A sweeping robot's lidar, 54 mm across and 265 g, gives off 8 W under a closed plastic hood where the air may reach 50 °C, and its base must stay below 85 °C. Around the lidar's axis, its base has three M3 threads on a 20 mm radius, one pointing forward, and a plug in the middle that needs a 14 mm passage; a plastic ring bonded to the hood, 76 mm across, offers three M3 threads on a 33 mm radius, one pointing rearward. There is free room 160 mm square around the axis, the lidar must come out from below for service, and 200 are needed a year.

Plastic surrounds the lidar, so whatever holds it must also cool it. I make the holder a plain 5052 plate, 120 × 140 × 3 mm, with the lidar standing on it in thermal paste. Less the area under the ring, about 0.029 m² meets the air. At roughly 10 W/m²K that is 8 / (10 × 0.029) = 28 K, so the base settles near 78 °C. It is an estimate to be tested, but a plate only as large as the ring would clearly fail.

Black anodising helps it radiate. Laser cutting gives the outline and all seven holes at once, and tumbling dulls the edges.

Both sets of three 3.4 mm holes are open from below and lie 60 degrees apart, so no screw head crowds another. With the outer three screws out, plate and lidar come down together. But metal at 78 °C burns at a touch, this plate faces whoever opens the hood, and bare it would give no warning. So I have a yellow hot-surface sign, ISO 7010-W017, 25 mm wide, stuck in a front corner of its underside, clear of the screws. It is a polyester label rated for at least 120 °C. The sign cools nothing: the lidar must still be switched off and left to cool before anyone reaches for the screws.

The model, in CadQuery:

```python
"""Lidar plate. The lidar stands on it, on thermal paste, and gives its heat off through it."""

import cadquery as cq

CLEAR = {3: 3.4, 4: 4.5, 5: 5.5, 6: 6.6, 8: 9}  # ISO 273, medium
STRAP_T = 3
LIDAR_SCREW_R = 20
LIDAR_PLATE = (120, 140)
LIDAR_WAY = 14
CRADLE_SCREW_R = 33

result = (
    cq.Workplane("XY")
    .box(*LIDAR_PLATE, STRAP_T, centered=(True, True, False))  # the hot-surface sign is stuck on the underside, z = 0, in a front corner
    .edges("|Z")
    .fillet(10)
    .faces(">Z")
    .workplane(origin=(0, 0, STRAP_T))
    .hole(LIDAR_WAY)
    .polarArray(LIDAR_SCREW_R, -90, 360, 3)
    .hole(CLEAR[3])
    .faces(">Z")
    .workplane(origin=(0, 0, STRAP_T))
    .polarArray(CRADLE_SCREW_R, 90, 360, 3)
    .hole(CLEAR[3])
)
```
